Closing the grease-filled gear room of a small drive wheel, this piece also carries the outer end of the countershaft. Measured from the motor axis, with y up and the support's flat back as zero depth, the opening runs from y −14 to y 85, 80 mm wide with a half-round top, and tapers below y 20 to 44 mm at its foot; the shaft's 12 × 28 × 8 mm ball bearing lies at y 45, from 4 mm below the face to 4 mm above it, with a 1 mm wave washer behind it and a gear 3 mm in front; M5 threads wait at (±38, 76), (±42, 10) and (0, −21), 5 mm dowels stand out 6 mm at (±46.5, 45), and cable glands fill the space below y −29. The bearing must be free to slide and pushes sideways with up to 2.6 kN; the yearly need is 400, for dusty and wet floors.

Most of this piece is a flat lid, so I mill it from aluminium plate in two set-ups and need no casting pattern. The lid is 8 mm thick and 104 mm wide, from y −28 to y 90, which gives a sealing land all round the opening and stays clear of the glands.

A 38 mm boss reaches 4 mm into the gear room and puts a 5 mm wall round the bearing's inner half; the other half sits in the lid. Its seat is 28.02 mm, so the outer ring slides, and 9 mm deep to hold the wave washer as well. That leaves 3 mm of floor.

The dowel at x 46.5 sits in a reamed hole and places the cover. The other sits in a slot 5.02 mm wide that points at the first, so a small error in their spacing doesn't jam the cover. If the first dowel took the whole 2.6 kN, its shear would be 2,600 / 19.6 = 133 MPa.

The model, in CadQuery:

```python
"""A gear cover. x and y run from the motor axis; z points out of the support, whose flat back is at z = 68."""

import cadquery as cq

EDGE = 0.5  # lead-in on turned edges
EASY = 0.02  # play of a seat that goes together by hand, ISO 286 g6 and H7
DOWEL_FLOAT = 0.5
WAVE = 1  # fitted height of the wave washer behind a floating bearing
CLEAR = {3: 3.4, 4: 4.5, 5: 5.5, 6: 6.6, 8: 9, 10: 11, 12: 13}  # ISO 273


def both_sides(*points):
    return [(side * x, y) for x, y in points for side in (1, -1)]


BEARING_6001 = (12, 28, 8)  # bore, outside, width
DOWEL_D = 5
A_CENTRES = 45  # motor to countershaft
A_BACK = 68
A_COUNTER_BEARING = 64
A_COVER_SCREWS, A_COVER_DOWELS = both_sides((38, 76), (42, 10)) + [(0, -21)], both_sides((46.5, 45))
A_COVER_T, A_COVER_BOSS_D = 8, 38
A_COVER_OUTLINE = [(-52, 90), (-52, 0), (-20, -28), (20, -28), (52, 0), (52, 90)]

floor = A_COUNTER_BEARING + BEARING_6001[2] + WAVE
slot_width = DOWEL_D + EASY

plate = (
    cq.Workplane("XY", origin=(0, 0, A_BACK))
    .polyline(A_COVER_OUTLINE)
    .close()
    .extrude(A_COVER_T)
    .edges("|Z and (not >Y)")
    .fillet(12)
    .edges("|Z and >Y")
    .fillet(20)
)

# The first dowel places the piece by a reamed hole; the second clocks it in a slot, which points at the first.
plate = (
    plate.faces(">Z")
    .workplane(origin=(0, 0, 0))
    .pushPoints(A_COVER_SCREWS)
    .hole(CLEAR[5])
    .faces(">Z")
    .workplane(origin=(0, 0, 0))
    .pushPoints(A_COVER_DOWELS[:1])
    .hole(DOWEL_D)
    .faces(">Z")
    .workplane(origin=(0, 0, 0))
    .pushPoints(A_COVER_DOWELS[1:])
    .slot2D(2 * DOWEL_FLOAT + slot_width, slot_width)
    .cutThruAll()
)

boss_end = cq.Workplane("XY", origin=(0, A_CENTRES, A_COUNTER_BEARING))
boss = boss_end.circle(A_COVER_BOSS_D / 2).extrude(A_BACK - A_COUNTER_BEARING)
bearing_seat = boss_end.circle((BEARING_6001[1] + EASY) / 2).extrude(floor - A_COUNTER_BEARING)

cover = (
    plate.union(boss)
    .cut(bearing_seat)
    .faces("<Z")
    .edges(cq.selectors.RadiusNthSelector(0))
    .chamfer(EDGE)
)

result = cover
```
